- Job: rear left corner upright of a nursery chest of drawers. It joins the side, the rear cross-pieces and the top.
- Datum: foot, rear face, and the face toward the drawers.
- Foot: on a 20 mm glide, 3 mm thick. The top's underside is 803 mm above the floor.
- Top: reaches 58 mm sideways from the drawer face and 3 mm behind the rear face, with a corner radius of 51 mm.
- Side panel: 18 mm thick, centred 41 mm from the drawer face. Its edge reaches to 52 mm from the rear face. It is never removed.
- Three cross-pieces, 18 mm thick, butt on the drawer face 34 to 52 mm from the rear. Joint centres are 64, 446.5 and 773 mm up. They must come off with a screwdriver.
- Wall strap: on the drawer face, 47 mm from the rear and 722 mm up, pulling 100 N rearward.
- Weight carried: about 300 N.
- The outer corner is within a toddler's reach: radius 25 mm or more.
- Heated bedroom; 1,500 a year.

The post has to be a thick round corner and a joint block at once, so I make it solid: laminated pine, painted white, 55 x 62 mm and 800 mm long. The outer corner has a 48 mm radius, which keeps the top's 3 mm overhang even all the way round.

One section from end to end lets the moulder shape it in a pass, including the groove for the side panel. The groove is 18.3 mm wide and 10 mm deep, and the panel is glued in.

The cross-pieces come off, so each gets a 5 mm hole for a cam bolt with an 8 mm dowel hole on either side. The dowels are 64 mm apart at the lowest joint and 32 mm apart at the other two. The highest bolt is only 27 mm below the end grain, which is a weak spot, though the dowels relieve it of shear.

The strap's screw has a 3.2 mm pilot, 29 mm deep. It is loaded sideways rather than pulled out. One more dowel hole in the upper end locates the top.

The part in OpenSCAD (millimetres):

```openscad
// Rear left post.

$fn = 96;

TOP_W = 900;
PROUD = 3;
POST_W = 55;
CORNER_R = 48;
POST_D = 62;
PLINTH_TOP = 122;
PITCH = 227;
DRAWERS = 3;
BOARD = 18;  // plinths, rails, side panels, and the back panels, whose weight balances the open drawers
EASE = 2;
FIT = 0.3;
SIDE_LIP = 5;  // side panel in its posts
SIDE_GROOVE = 10;
RAIL_H = 54;
BACK_SET = 16;
BACK_LAP = 26;
BOLT_PILOT = 5;
BOLT_DEPTH = 13;
DOWEL_D = 8;
DOWEL_DEPTH = 18;
DOWEL_PITCH = 32;
DOWEL_SHIFT = 4;
GLIDE_H = 3;
ANCHOR_PILOT = 3.2;
STRAP_SCREW_L = 30;
STRAP_Z = 725;
STRAP_INSET = 47;
POST_PIN = [22, 30];
PLINTH_JOINT = 64;  // above the plinth's foot
SIDES = [-1, 1];
HALF_W = TOP_W / 2 - PROUD;
OPEN_W = 2 * (HALF_W - POST_W);
UNDER_TOP = PLINTH_TOP + DRAWERS * PITCH;
POST_H = UNDER_TOP - GLIDE_H;
SIDE_X = HALF_W - SIDE_LIP - BOARD / 2;
GROOVE_X = SIDE_X - OPEN_W / 2;
REAR_INSET = BACK_SET + BOARD;
BACK_PITCH = (UNDER_TOP - PLINTH_TOP + BACK_LAP) / 2;
MIDDLE_Z = UNDER_TOP - BACK_PITCH;
REAR_JOINTS = [
    [REAR_INSET, GLIDE_H + PLINTH_JOINT, 2 * DOWEL_PITCH],
    for (z = [MIDDLE_Z, UNDER_TOP - RAIL_H / 2]) [REAR_INSET, z, DOWEL_PITCH]
];
ARC_STEPS = 48;  // per quarter turn
eps = 0.01;

// Quarter turn, counterclockwise from the angle start.
function arc(center, r, start) = [
    for (i = [0 : ARC_STEPS])
        let (a = start + 90 * i / ARC_STEPS)
        center + r * [cos(a), sin(a)]
];

// Holes into the face toward the drawers, at [y, z] points.
module bore(points, d, depth) {
    for (p = points)
        translate([-eps, p[0], p[1]])
            rotate([0, 90, 0])
                cylinder(d = d, h = depth + eps);
}

module profile() {
    polygon(concat(
        arc([EASE, EASE], EASE, 180),
        arc([POST_W - CORNER_R, CORNER_R], CORNER_R, 270),
        arc([POST_W - EASE, POST_D - EASE], EASE, 0),
        [[0, POST_D]]
    ));
}

module groove() {
    translate([GROOVE_X - (BOARD + FIT) / 2, POST_D - SIDE_GROOVE, -eps])
        cube([BOARD + FIT, SIDE_GROOVE + eps, POST_H + 2 * eps]);
}

module pin_hole() {
    depth = DOWEL_DEPTH + DOWEL_SHIFT;
    translate([POST_PIN[0], POST_PIN[1], POST_H - depth])
        cylinder(d = DOWEL_D, h = depth + eps);
}

// x = 0 is the face toward the drawers, y = 0 the outer face.
difference() {
    linear_extrude(height = POST_H) profile();

    groove();

    for (joint = REAR_JOINTS) {
        y = joint[0] + BOARD / 2;
        z = joint[1] - GLIDE_H;
        spread = joint[2];
        bore([[y, z]], BOLT_PILOT, BOLT_DEPTH);
        bore([for (s = SIDES) [y, z + s * spread / 2]], DOWEL_D, DOWEL_DEPTH);
    }

    pin_hole();
    bore([[STRAP_INSET, STRAP_Z - GLIDE_H]], ANCHOR_PILOT, STRAP_SCREW_L - 1);
}
```
